This is the thing the cat actually bites: a little mouse that circles a food dish at 0.3 m/s. It must look like a mouse from above, be kind to teeth and claws, and have nothing that comes off.

It is carried on a glass-filled nylon stalk, 3 mm thick, that enters from below. The stalk ends in a round head, 11 mm across and 6 mm high, centred on the mouse's datum. A slot-shaped eye, 6.5 mm wide and 3 mm high, runs through the head along the toy's radius. Seen from above, the nose should point 44° clockwise from the outward radius.

Fixed parts nearby: a wall 11.9 mm inward of the stalk's axis, and a dish rim 10 mm below the datum. Keep it light, under 5 g. Paws press with 20 N and pull outward with 10 N. Saliva and washing-up water are normal. Volume: 50,000 a year.

Teeth and claws call for a soft, washable body with no glued parts, so the mouse is one piece of silicone, pressed round the stalk's head. The silicone also fills the eye. That ties the body to the stalk mechanically, and neither a pull nor a twist depends on a bond.

The body is a flattened ellipsoid, 20.6 mm across and 12.4 mm high. It clears the inner wall by 1.6 mm and leaves about 2 mm or more of silicone over the hard head: 3.2 mm on the crown and 4.8 mm at the sides. At roughly 2.4 ml it weighs under 3 g.

Two round ears and a nose, each 3.8 mm across, make it a mouse. They are part of the body and low enough to strip from the mould, whose halves part along the stalk and close on its neck. The nose stands 44° from the eye's axis, so it points as asked once the stalk is in place.

The model, in CadQuery:

```python
"""Mouse."""

import cadquery as cq

DRAFT = 1
STALK_D = 3
STALK_TAPER_Z = 58
STALK_HEAD_D, STALK_HEAD_H, STALK_EYE_W, STALK_EYE_H = 11, 6, 6.5, 3  # the mouse's silicone runs through the eye
MOUSE_D, MOUSE_H, MOUSE_Z, MOUSE_FACING = 20.6, 12.4, 70.2, -44
EAR_D, EAR_AHEAD, EAR_APART, EAR_Z, NOSE_D = 3.8, 5, 9, 5, 3.8


def make_stalk():
    r, head = STALK_D / 2, STALK_HEAD_D / 2
    chin, crown = MOUSE_Z - STALK_HEAD_H / 2, MOUSE_Z + STALK_HEAD_H / 2
    stalk = (
        cq.Workplane("XZ")
        .moveTo(0, STALK_TAPER_Z)
        .lineTo(r, STALK_TAPER_Z)
        .lineTo(r, chin - 0.8)
        .tangentArcPoint((0.8, 0.8))
        .lineTo(head - 0.5, chin)
        .tangentArcPoint((0.5, 0.5))
        .lineTo(head, crown - 1)
        .tangentArcPoint((-1, 1))
        .lineTo(0, crown)
        .close()
        .revolve(360, (0, 0), (0, 1))
    )
    eye = (
        cq.Workplane("YZ", origin=(0, 0, MOUSE_Z))
        .placeSketch(cq.Sketch().rect(STALK_EYE_W, STALK_EYE_H).vertices().fillet(1))
        .extrude(head + 1, both=True, taper=-DRAFT)
    )
    return stalk.cut(eye)


def mouse_body():
    mouse = (
        cq.Workplane("XZ")
        .moveTo(0, -MOUSE_H / 2)
        .ellipseArc(MOUSE_D / 2, MOUSE_H / 2, -90, 90)
        .close()
        .revolve(360, (0, 0), (0, 1))
        .rotate((0, 0, 0), (0, 0, 1), 180)
    )
    ear = cq.Workplane("XY").circle(EAR_D / 2).extrude(-EAR_D).union(cq.Workplane("XY").sphere(EAR_D / 2))
    for y in (-EAR_APART / 2, EAR_APART / 2):
        mouse = mouse.union(ear.translate((EAR_AHEAD, y, EAR_Z)))
    nose = cq.Workplane("XY").sphere(NOSE_D / 2).rotate((0, 0, 0), (0, 0, 1), 180)
    return mouse.union(nose.translate((MOUSE_D / 2 - 1, 0, 0)))


def stalk_in_mouse():
    return make_stalk().translate((0, 0, -MOUSE_Z)).rotate((0, 0, 0), (0, 0, 1), -MOUSE_FACING)


result = mouse_body().cut(stalk_in_mouse())
```
